Design the barrel of a felt pen that is also a leg of a shaking toy; 600,000 are needed a year. All distances run from its tip. A fibre nib with a 5 mm head and a 4.2 mm shank is pushed in until the head meets the tip, and an 8 × 64.5 mm ink reservoir starts at 10 mm. The cap's inner lip, 7.35 mm in bore, seals at 2.9 mm; its mouth stops at 20 mm and has a 10.9 mm ring from 16.8 to 18.8 mm, which must click home and come off at about 25 N. An end plug closes the barrel at 70 mm, with a 12.4 mm sealing land 2.4 mm long and a 12.2 mm bead at 4 mm depth. From 21 mm up the outside is 14 mm across, for tape. Air must reach the reservoir, or warmth drives ink out.

PP suits ink and is soft enough to strip off a core, so this is one injection moulding on a long core with 0.6° of draft. Two splits form the outside down to the nose, and a closed ring the tip.

- **Nib:** a 4.0 mm seat grips the shank, and a 3.7 mm barb bites against pulling out.
- **Cap seal:** a seamless land, 7.4 to 7.5 mm across, runs round the tip and meets the cap's lip.
- **Click:** two beads, 2 mm wide and 11.3 mm across, stand on the 10.5 mm neck. Being short and opposite each other, they let the cap's mouth spring oval.
- **Plug:** a 12.3 mm land makes the plug 0.1 mm tight. The groove for its bead is 0.2 mm deep and ramped at 30°, so it strips off the core.
- **Air:** a 1 mm groove runs beside the nib, inside the cap's seal. In line with it, a 0.5 mm deep notch crosses the reservoir's ledge.

The model, in build123d:

```python
"""Barrel, tip down. z = 0 is the outer end of the fitted cap, so the tip is at z = 25 and the mouth at z = 95."""

from functools import cache
from math import radians, tan
from build123d import *

ON_BASE = (Align.CENTER, Align.CENTER, Align.MIN)
CAP_LENGTH = 45
CAP_MOUTH_D = 13
BARREL_D, BARREL_LENGTH = 14, 50
BARREL_BORE, BARREL_WALL, CORE_DRAFT = 11.9, 0.9, 0.6
NECK_D, NECK_BORE, NECK_LENGTH, NOSE_D, NOSE_LENGTH = 10.5, 9, 10, 9.4, 10
TIP_D, TIP_LEAD_IN, TIP_LAND = 7.4, 1, 3.2  # the cap seals on this land
BEAD_D, BEAD_W, BEAD_AT, BEAD_LAND, CLICK_RAMP = 11.3, 2, 3.4, 0.6, 25  # two short beads on the neck
SPIGOT_LENGTH = 6.5
PLUG_LAND = 2.4
PLUG_BEAD, PLUG_BEAD_AT, STRIP_RAMP = 0.2, 4, 30  # the groove for its bead is ramped both ways, and strips off the barrel's core
NIB_SHANK, NIB_SEAT, NIB_GRIP, NIB_BARB, BARB_LEAD_IN = 4.2, 3.5, 0.2, 0.15, 0.8
VENT_W = 1
VENT_R = 2.85
NOTCH_R, NOTCH_DEPTH, NOTCH_L = 4.2, 0.5, 2  # a notch in the reservoir's seat lets that air on into the room round the reservoir
DRAFT = 1
BARREL_END = CAP_LENGTH + BARREL_LENGTH
TIP_AT = CAP_LENGTH - NECK_LENGTH - NOSE_LENGTH
LAND_END = TIP_AT + TIP_LEAD_IN + TIP_LAND
RESERVOIR_AT = CAP_LENGTH - NECK_LENGTH


def slope(angle):
    return tan(radians(angle))


def plug_seat(grip=0):
    """(r, distance under the barrel's mouth) up the tapered seat: the groove for the plug's bead, then the sealing land. With a grip, the same up the plug."""
    ramp, land = PLUG_BEAD / slope(STRIP_RAMP), PLUG_BEAD + grip / 2
    steps = [(0, SPIGOT_LENGTH - 1), (PLUG_BEAD, PLUG_BEAD_AT + 0.4), (PLUG_BEAD, PLUG_BEAD_AT), (0, PLUG_BEAD_AT - ramp), (0, PLUG_LAND + 2 * ramp), (land, PLUG_LAND), (land, 0)]
    return [(BARREL_BORE / 2 - down * slope(CORE_DRAFT) + out, down) for out, down in steps]


def nib_lead_in():
    """(r, z) from the barrel's tip up to the edge of the barb that bites the nib."""
    return [(NIB_SHANK / 2 + 0.05, TIP_AT), ((NIB_SHANK - NIB_GRIP) / 2 - NIB_BARB, TIP_AT + BARB_LEAD_IN)]


def barrel_bore():
    """(r, z) up the inside of the barrel, from the nib's barb to the mouth."""
    seat, neck, nose = (NIB_SHANK - NIB_GRIP) / 2, NECK_BORE / 2, NOSE_D / 2 - BARREL_WALL
    shoulder = CAP_LENGTH + 1.8
    return [(seat, TIP_AT + BARB_LEAD_IN), (seat, TIP_AT + NIB_SEAT), (VENT_R + 0.2, TIP_AT + NIB_SEAT + 1), (nose - 0.3, RESERVOIR_AT),
            (neck - 0.4, RESERVOIR_AT), (neck - 0.2, RESERVOIR_AT + 1.5), (neck - 0.05, shoulder - 1),
            (BARREL_BORE / 2 - (BARREL_END - shoulder) * slope(CORE_DRAFT), shoulder), *[(r, BARREL_END - down) for r, down in plug_seat()]]


def vent():
    """The groove beside the nib and, in line with it, the notch through the reservoir's seat."""
    with BuildPart() as groove:
        for z, r, length in ((TIP_AT, VENT_R, NIB_SEAT + 1), (RESERVOIR_AT - NOTCH_DEPTH, NOTCH_R, NOTCH_L)):
            with BuildSketch(Plane.XY.offset(z)):
                Rectangle(r, VENT_W, align=(Align.MIN, Align.CENTER))
            extrude(amount=length, taper=-DRAFT)
    return groove.part


def on_ramp(d):
    """(r, z) where the ramp behind the neck's beads has that diameter."""
    return d / 2, CAP_LENGTH - BEAD_AT + (BEAD_D - d) / 2 / slope(CLICK_RAMP)


def on_land(z):
    """(r, z) on the land round the barrel's tip."""
    return TIP_D / 2 + (z - TIP_AT - TIP_LEAD_IN) * slope(DRAFT), z


def neck_beads():
    crest = CAP_LENGTH - BEAD_AT - BEAD_LAND
    with BuildPart() as beads:
        with BuildSketch(Plane.XZ):
            Polygon((NECK_D / 2 - 0.2, crest - 2.6), (BEAD_D / 2, crest), on_ramp(BEAD_D), on_ramp(NECK_D - 0.4), align=None)
        revolve(axis=Axis.Z)
        Box(BEAD_W, BARREL_D, BARREL_END, align=ON_BASE, mode=Mode.INTERSECT)
    return beads.part


@cache
def make_barrel():
    neck = NECK_D / 2
    with BuildPart() as barrel:
        with BuildSketch(Plane.XZ):
            Polygon(*barrel_bore()[::-1], *nib_lead_in()[::-1], (TIP_D / 2 - 0.2, TIP_AT), on_land(TIP_AT + TIP_LEAD_IN), on_land(LAND_END),
                    (NOSE_D / 2, RESERVOIR_AT - 1.5), (neck - 0.25, RESERVOIR_AT - 0.9), (neck, RESERVOIR_AT + 1),
                    (neck, CAP_LENGTH), (CAP_MOUTH_D / 2 - 0.1, CAP_LENGTH), (BARREL_D / 2, CAP_LENGTH + 0.8), (BARREL_D / 2, BARREL_END), align=None)
        revolve(axis=Axis.Z)
        add(neck_beads())
        add(vent(), mode=Mode.SUBTRACT)
    return barrel.part


result = make_barrel()
```
